- The moving core of a prosthetic thumb. It carries a worm and motor round a fixed toothed sector. Datum: hinge centre; hinge along y, worm along z at x 11.33.
- Hinge: a 2.99 mm pin through a fixed bracket 8 mm wide. Travel 55°.
- Sector: 4.6 mm wide, radius 8.93 mm.
- Worm: at each end a 9 mm thrust bearing and bush, from 5.3 to 11.1 mm off the centre. The motor, 10 mm across, has an M6 x 0.5 nose and its face at z 15.6; it may carry no side load.
- Open stop: the bracket offers a flat at x 5.7, from z 2 to 4.5.
- The thumb's covers push on a 3 mm cross pin at x 2.6, z 31. They leave 16.6 mm for it in y.
- Load: a pinch of 43 N, 65 mm from the hinge, against the locked worm.
- Sweat; 300 a year.

The pinch gives 2.8 N m, which reaches the housing as 90 N on the cross pin. It has to pass the motor by, so a spine runs up behind it. Just above the block the spine is 5 mm wide and about 5.5 mm deep. There 90 N x 13.3 mm gives 47 MPa.

Block and spine are milled in one from 6061, which doesn't crack round the pressed cross pin in sweat.

The block is 12.6 mm wide. A gap of 8.1 mm for the bracket leaves two ears of 2.25 mm, with 3 mm holes for the hinge pin. The gap's floor at x 5.7 lands on the bracket's flat, on both sides of the window through which the sector meets the worm.

Bearings and bushes go into one straight 9 mm bore from below, and a circlip in a 9.4 mm groove holds them against the pinch's 357 N. The motor screws in from above, in line with that bore.

The model, in build123d:

```python
"""Thumb housing."""

import math
from build123d import *

AXLE_D = 3
RUN = 0.05
LEAD_IN = 0.3
PIN_LEAD_IN = 0.2
NOSE_D = 6
SCREW_THRUST = (4, 9, 4)
WORM_M = 0.6
WHEEL_TEETH = 26
WHEEL_W = 4.6
WORM_D = 7
WORM_X = 11.33
THROAT = 0.5  # the sector is hollowed round the worm, so that its teeth bear along a line
WORM_HELIX = math.degrees(math.atan(WORM_M / WORM_D))
JOURNAL_Z = 5.3
WINDOW_Z = 8
WORM_THRUST, WORM_BUSH_L = SCREW_THRUST, 1.8  # at each end a thrust ball bearing F4-9M, then a bush
HOUSING_X, HOUSING_Z, HOUSING_ROUND = (5.7, 16.9), (-12.9, 15.6), 3
CLIP_D = 9.4
CLIP_GROOVE = 0.9
THUMB_HOUSING_W = 12.6
EAR_R = 2.8
EAR_GAP_TOP = 9.6
SPINE_W = 5
SPINE_X = 4.2
THUMB_DOWEL = (2.6, 31)
BRACKET_W = 8
Y = Vector(0, 1, 0)
Z = Vector(0, 0, 1)
UP = (Align.CENTER, Align.CENTER, Align.MIN)
SIDE = Plane.XZ  # sketches of side profiles: x across, z up
FAR = 300  # through everything


def sin(degrees):
    return math.sin(math.radians(degrees))


def cos(degrees):
    return math.cos(math.radians(degrees))


def belt(*rounds):
    """The face inside a line drawn tight, anticlockwise, round circles (x, y, r). No r: a corner. Negative r: a hollow."""
    rounds = [(Vector(c[0], c[1]), c[2] if len(c) > 2 else 0) for c in rounds]
    pairs = list(zip(rounds, rounds[1:] + rounds[:1]))
    normals = [math.degrees(math.atan2((b - a).Y, (b - a).X) - math.acos((ra - rb) / (b - a).length)) for (a, ra), (b, rb) in pairs]
    edges = []
    for ((a, ra), (b, rb)), before, normal in zip(pairs, normals[-1:] + normals, normals):
        if ra:
            sweep = (normal - before) % 360 - 360 * (ra < 0)
            edges.append(Edge.make_three_point_arc(*(a + Vector(cos(t), sin(t)) * ra for t in (before, before + sweep / 2, normal))))
        edges.append(Edge.make_line(a + Vector(cos(normal), sin(normal)) * ra, b + Vector(cos(normal), sin(normal)) * rb))
    return Face(Wire(edges))


def panel(x0, x1, y0, y1, r=0):
    """A rectangle between two corners, with rounded corners."""
    return belt((x0 + r, y0 + r, r), (x1 - r, y0 + r, r), (x1 - r, y1 - r, r), (x0 + r, y1 - r, r))


def prism(face, plane, start, end):
    return Solid.extrude(plane.offset(start) * face, plane.z_dir * (end - start))


def block(x0, x1, y0, y1, z0, z1):
    return Solid.make_box(x1 - x0, y1 - y0, z1 - z0, Plane((x0, y0, z0)))


def bore(at, along, d, depth):
    with Locations(Plane(at, z_dir=along)):
        Cylinder(d / 2, depth, align=UP, mode=Mode.SUBTRACT)


def mouth(at, along, d, size=LEAD_IN):
    """A lead-in chamfer on a bore."""
    with Locations(Plane(at, z_dir=along)):
        Cone(d / 2 + size, d / 2, size, align=UP, mode=Mode.SUBTRACT)


def pin_hole(at, d, half):
    """A hole across a piece that reaches half to either side, with a lead-in at each end."""
    bore((at[0], -half, at[1]), Y, d, 2 * half)
    for side in (-1, 1):
        mouth((at[0], side * half, at[1]), Y * -side, d, PIN_LEAD_IN)


BEARING_END = JOURNAL_Z + WORM_THRUST[2] + WORM_BUSH_L
WHEEL_PITCH_R = WORM_M * WHEEL_TEETH / 2 / cos(WORM_HELIX)
WHEEL_TIP_R = WHEEL_PITCH_R + WORM_M + THROAT


def wheel_window():
    return panel(-WHEEL_W / 2 - 0.1, WHEEL_W / 2 + 0.1, -WINDOW_Z, WINDOW_Z, 1.6)


def worm_bore():
    """The seat of bearings and bushes, the circlip's groove, the motor's thread and the sector's window."""
    bore((WORM_X, 0, HOUSING_Z[0]), Z, WORM_THRUST[1], BEARING_END - HOUSING_Z[0])
    mouth((WORM_X, 0, HOUSING_Z[0]), Z, WORM_THRUST[1])
    bore((WORM_X, 0, -BEARING_END), -Z, CLIP_D, CLIP_GROOVE)
    bore((WORM_X, 0, BEARING_END), Z, NOSE_D, HOUSING_Z[1] - BEARING_END)
    add(prism(wheel_window(), Plane.YZ, HOUSING_X[0] - 1, WHEEL_TIP_R), mode=Mode.SUBTRACT)


def ear_gap():
    return panel(-BRACKET_W / 2 - RUN, BRACKET_W / 2 + RUN, 2 * HOUSING_Z[0], EAR_GAP_TOP, 2.1)


(x0, x1), (z0, z1), half = HOUSING_X, HOUSING_Z, THUMB_HOUSING_W / 2
with BuildPart() as housing:
    with BuildSketch(SIDE):
        add(belt((0, 0, EAR_R), (x0, z0 + 3), (x0, z0), (x1, z0), (x1, z1), (SPINE_X + 2.1, z1 + 2.1, -2.1), (*THUMB_DOWEL, EAR_R)))
    extrude(amount=half, both=True)
    add(prism(panel(-x1, x1, -half, half, HOUSING_ROUND), Plane.XY, z0, FAR), mode=Mode.INTERSECT)
    for y0, y1 in ((-half, -SPINE_W / 2), (SPINE_W / 2, half)):
        add(block(-FAR, FAR, y0, y1, z1, FAR), mode=Mode.SUBTRACT)
    add(prism(ear_gap(), Plane.YZ, -FAR, x0), mode=Mode.SUBTRACT)
    worm_bore()
    bore((0, -half, 0), Y, AXLE_D, 2 * half)
    pin_hole(THUMB_DOWEL, AXLE_D, SPINE_W / 2)

result = housing.part
```
